A robot drops single maize kernels, up to 12 x 8 x 4.5 mm, into a square tube that then pushes them into the soil. Design the catcher on the tube's top. It must also stop the tube if it overruns downward.

Datum: the tube's axis at its top end, x forward, y left, mm. The tube is 15 square outside and 13 inside. A toothed bar is fixed to its rear face, from x -7.5 to -21.5 and y -7.5 to 2.5, ending 5 below the top. It has an M3 thread along y at x -12, z -24.

With the tube raised, the seed outlet ends 25.5 above the datum and covers x -5.5 to 10, y ±8; allow 1 of overrun. The overrun stop is a flat ledge that meets this part at z -28, within x -18 to -7.8 and y 3 to 10.5. It may push with 165 N.

The tube comes out downward for service, so this part must come off first. One a year.

The catcher is a square funnel. Its mouth is 28 mm wide inside, which covers the outlet with at least 4 mm to spare, and its rim is 18 mm up, 7.5 mm under the outlet. The inner walls fall at 67 degrees to the 13 mm bore and meet it without a ledge where a kernel could rest.

Below, a 15.5 mm socket slips 5 mm over the tube. A tab 5 mm thick runs down the toothed bar's left side to z -28. One M3 screw through it holds the whole part, so with that screw out the cup no longer keeps the tube from leaving downward.

The tab's end is also the stop. It lands on about 37 mm² of the ledge, so 165 N presses with 4.5 MPa. The screw bears on the tab with 165 / (3 x 5) = 11 MPa.

PETG takes both easily. It is printed upside down on its rim, so the funnel closes inward as it rises and the tab stands on top.

The part in build123d (millimetres):

```python
"""Seed cup. Origin at the tube's top. One screw through its tab holds it to the rack; without the cup the tube comes out downward."""

from build123d import *

M3_HOLE = 3.4
TUBE_X = 164
TUBE_W = 15
TUBE_WALL = 1
TUBE_TOP = 279
LIFT_DOWN = 72
OVERRUN = 1
CUP_W, CUP_H, CUP_RIM, CUP_NECK, CUP_SOCKET, CUP_WALL = 32, 23, 10, 19, 5, 2
RACK_W = 10
RACK_X = TUBE_X - TUBE_W / 2
RACK_Y = (RACK_W - TUBE_W) / 2
MAGNET_IN = 4.5
RACK_FAR = RACK_Y + RACK_W / 2
GUIDE_TOP = 178
HOME_X = RACK_X - MAGNET_IN
TAB_END = GUIDE_TOP + LIFT_DOWN + OVERRUN  # the cup's tab lands on the guide and is the depth stop
CUP_SCREW_Z = TAB_END + 4
Y = (0, 1, 0)
HANG = (Align.CENTER, Align.CENTER, Align.MAX)
CUT = Mode.SUBTRACT


def seat(point, axis, across=None):
    """The place whose z points along axis, and whose x points across."""
    return Plane(origin=point, z_dir=axis, x_dir=across).location


def slab(xs, ys, zs, mode=Mode.ADD):
    """A box between two limits on each axis."""
    with Locations((xs[0], ys[0], zs[0])):
        Box(xs[1] - xs[0], ys[1] - ys[0], zs[1] - zs[0], align=Align.MIN, mode=mode)


top, knee, socket = CUP_H - CUP_SOCKET, CUP_H - CUP_SOCKET - CUP_RIM, TUBE_W + 0.5
with BuildPart() as cup:
    for z, side in ((-CUP_SOCKET, CUP_NECK), (knee, CUP_W), (top, CUP_W)):
        with BuildSketch(Plane.XY.offset(z)):
            Rectangle(side, side)
    loft(ruled=True)
    slab((-CUP_W / 2, -socket / 2), (RACK_FAR, TUBE_W / 2), (TAB_END - TUBE_TOP, knee))
    for z, side in ((0, TUBE_W - 2 * TUBE_WALL), (top, CUP_W - 2 * CUP_WALL)):
        with BuildSketch(Plane.XY.offset(z)):
            Rectangle(side, side)
    loft(ruled=True, mode=CUT)
    Box(socket, socket, CUP_SOCKET, align=HANG, mode=CUT)
    with Locations(seat((HOME_X - TUBE_X, TUBE_W / 2, CUP_SCREW_Z - TUBE_TOP), Y)):
        Hole(M3_HOLE / 2, TUBE_W / 2 - RACK_FAR)

result = cup.part
```
